When power fails, a falling pin must stop the motor shaft of a small robot joint by way of this piece. Heights are from the top of the lower of two friction linings.

- Linings: 19.2 × 26 mm, one on each side of the piece, at 0 and 1.5 mm, pressed together with 65 N at a friction of 0.4. The piece must slip between them at about 0.6 Nm.
- Inside: a bronze sleeve 19 mm across, on which the piece turns when it slips.
- Pin: 3.94 mm across, 21 mm from the axis, parallel to it. Its tip stands at 2.0 mm when lifted and at 0 when dropped.
- A fixed block begins 22.8 mm from the axis.
- The pin drops once the motor is below 300 rpm. The joint, geared 100:1, may then move no more than 1°.
- 1,200 a year.

A 1° limit at the joint is 100° at the motor. Four teeth give a stop every 90°, or 0.9°. More teeth would stop it sooner but leave the pin less time to fall. With four, the gap at the pin's circle is about 28 mm, and at 300 rpm the pin, itself 4 mm across, has some 37 ms.

The piece is a flat star, cut by laser from 1.5 mm spring steel, which fills the space between the linings. A disc of 26.5 mm covers them fully, and the 19.2 mm bore runs freely on the sleeve. The teeth reach out to 22 mm, past the pin's centre and 0.8 mm short of the block.

The linings slip at 65 × 0.4 × 2 × 0.0113 = 0.59 Nm, which limits the blow. At 0.65 Nm the pin pushes with 31 N. A tooth is about 8 mm wide where it meets the disc, so it bends at only 15 MPa. Fillets of 3 mm ease its corners, and the hard sheet resists dents from the pin.

The part in CadQuery (millimetres):

```python
"""Small ratchet."""

import math
import cadquery as cq

# bearing plate, ball bearings 6805 or 6803, and the seals on both sides of the wave generator
shaft_d = 17
# frameless motor
rotor_bore = 19.5
# cable tube, brake, encoders and boards
catch_r = 21

RATCHET_T, RATCHET_TEETH, TOOTH_ROOT, TOOTH_TIP, RATCHET_RIM = 1.5, 4, 9, 4, 3.5
SLEEVE_NECK = 1

neck_d = shaft_d + 2 * SLEEVE_NECK

tip, root = catch_r + 1, rotor_bore / 2 + RATCHET_RIM

tooth = (
    cq.Workplane("XY")
    .polyline([(root - 2, -TOOTH_ROOT / 2), (tip, -TOOTH_TIP / 2), (tip, TOOTH_TIP / 2), (root - 2, TOOTH_ROOT / 2)])
    .close()
    .extrude(RATCHET_T)
)

piece = cq.Workplane("XY").circle(root).extrude(RATCHET_T)
for i in range(RATCHET_TEETH):
    piece = piece.union(tooth.rotate((0, 0, 0), (0, 0, 1), (i + 0.5) * 360 / RATCHET_TEETH))
piece = piece.intersect(cq.Workplane("XY").circle(tip).extrude(RATCHET_T))

piece = (
    piece.edges("|Z")
    .filter(lambda e: abs(e.Center().y) > 1 and math.hypot(e.Center().x, e.Center().y) < root + 0.1)
    .fillet(3)
)

result = piece.cut(cq.Workplane("XY").circle(neck_d / 2 + 0.1).extrude(RATCHET_T))
```
